A fire lance stands on two cross tubes under an aircraft. At each tube we want a member between the lance's foot and the tube's clamps. It ties the foot to clamps farther out, which are pinned against turning on the tube.

Datum: the middle of the cross tube; x along it, y inward.
- Clamp blocks at x = ±30 and ±190, with M5 screws at y = ±26. All their tops are level.
- The lance's foot, 84 × 68 mm, sits centred on top and uses the screws at x = ±30.
- We also want a surface for hose ties that is at least 60 mm wide at y = 240.
- Room: x within ±230, and y up to 300.

The lance's weight goes straight down through the inner blocks. The jet pushes along y with up to 265 N at each foot. Keep it light. Yearly need: 120.

The weight passes straight through to the blocks, so this part works mainly in its own plane. A flat sheet does that with little mass: 1.9 mm of 7075-T6, cut by laser with all its holes. The jet's 265 N on four M5 screws presses the sheet with 265 / (4 × 5 × 1.3) = 10 MPa, since the broken edges leave 1.3 mm of each hole's wall.

The plate is 400 mm wide over the clamps, which leaves 10 mm from each outer hole's centre to the edge. From there it narrows inward to a tongue that ends at y = 275. At y = 240 the tongue is still over 70 mm wide, enough for the ties, and it stays within the room.

A window takes out metal between the clamps and the tongue. It starts at y = 42, beyond the foot's edge at 34, so the foot has full support. The corners are rounded, from 6 mm at the outer ends to 90 mm where the plate runs into the tongue. Left sharp, the cut edges would chafe the hose ties and cut hands, so all of them are broken by 0.3 mm on both faces.

CAD program (CadQuery, mm):

```python
"""Lance deck. x and y count from the middle of the cross tube; z = 0 is the sheet's underside, on the clamp blocks' tops."""

import cadquery as cq

DECK_SHEET = 1.9
EDGE_BREAK = 0.3  # on both faces, for the hose ties and for hands
CLEAR = {3: 3.4, 4: 4.5, 5: 5.5, 6: 6.6}
RAIL_SPAN = 26
LANCE_DECK = [(200, -36, 6), (200, 55, 6), (175, 90, 10), (52, 125, 90), (34, 275, 8)]
LANCE_DECK_WINDOW, LANCE_DECK_CLAMPS = [(80, 42, 10), (80, 60, 10), (14, 125, 10)], (190,)
LANCE_BEARER = 30


def four(x, y):
    return [(x, y), (-x, y), (-x, -y), (x, -y)]


def outline(corners):
    """A sheet through corners (x, y, radius)."""
    sheet = cq.Workplane("XY").polyline([p[:2] for p in corners]).close().extrude(DECK_SHEET)
    for x, y, r in corners:
        corner = cq.selectors.NearestToPointSelector((x, y, DECK_SHEET / 2))
        sheet = sheet.edges(corner).fillet(r)
    return sheet


half = LANCE_DECK
window = LANCE_DECK_WINDOW
clamps = LANCE_DECK_CLAMPS + (LANCE_BEARER,)


def mirrored(points):
    return points + [(-x, y, r) for x, y, r in reversed(points)]


deck = (
    outline(mirrored(half))
    .cut(outline(mirrored(window)))
    .faces(">Z")
    .workplane(origin=(0, 0, 0))
    .pushPoints([p for x in clamps for p in four(x, RAIL_SPAN)])
    .hole(CLEAR[5])
)
deck = deck.faces("|Z").edges().chamfer(EDGE_BREAK)

result = deck
```
